Each small gear pinion in a robot arm runs in two angular-contact bearings. This piece keeps their outer rings apart.

- Bearings: 10 x 26 x 8 mm, back to back, with 10 mm between their facing sides.
- Housing bore: 26.01 mm, common to both bearings.
- A 14 mm sleeve turns inside, between the inner rings. It is faced 0.01 mm shorter than this piece to set the preload.
- The outer rings are clamped endwise through the piece. Pinion thrust reaches 1,490 N.
- It stands still, in oil.
- Three per arm, 3,000 a year.

Only the length and the parallelism of the ends matter here. The length sets the bearing preload together with the inner sleeve, and a slanting end would tilt an outer ring and load its balls unevenly. A plain ring 10 mm long does the job, turned from free-cutting steel. As the preload hangs on 0.01 mm, both ends are then ground parallel within 0.003 mm. Its load is low, so it needs no hardening.

The outside is 25.9 mm. It drops into the housing bore with 0.11 mm of play and leaves the locating to the bearings. The bore of 21 mm clears the turning sleeve by 3.5 mm all round and still presses on the outer rings only.

All four edges are chamfered by 0.5 mm, so each end bears between 22 and 24.9 mm, on 107 mm². The full thrust gives 14 MPa there. The clamping force comes on top: if it is 5 kN, the ends carry 6,490 N in all, or 61 MPa, still far below the steel's yield of over 200 MPa.

CAD program (FreeCAD, mm):

```python
"""Pinion spacer."""

import FreeCAD as App
import Part
from FreeCAD import Vector

LEAD = 0.5
BEARING = {"outside": 26, "width": 8}  # 7000
PINION = {"bearings": (37, 55)}
RETAINER = {"bore": 21}

PINION_GAP = PINION["bearings"][1] - PINION["bearings"][0] - BEARING["width"]


def sleeve(outside, bore, length):
    """A sleeve about z, with a chamfer on each edge."""
    solid = Part.makeCylinder(outside / 2, length).cut(Part.makeCylinder(bore / 2, length))
    rims = [e for e in solid.Edges if isinstance(e.Curve, Part.Circle)]
    return solid.makeChamfer(LEAD, rims)


result = sleeve(BEARING["outside"] - 0.1, RETAINER["bore"], PINION_GAP)
Part.show(result)
```
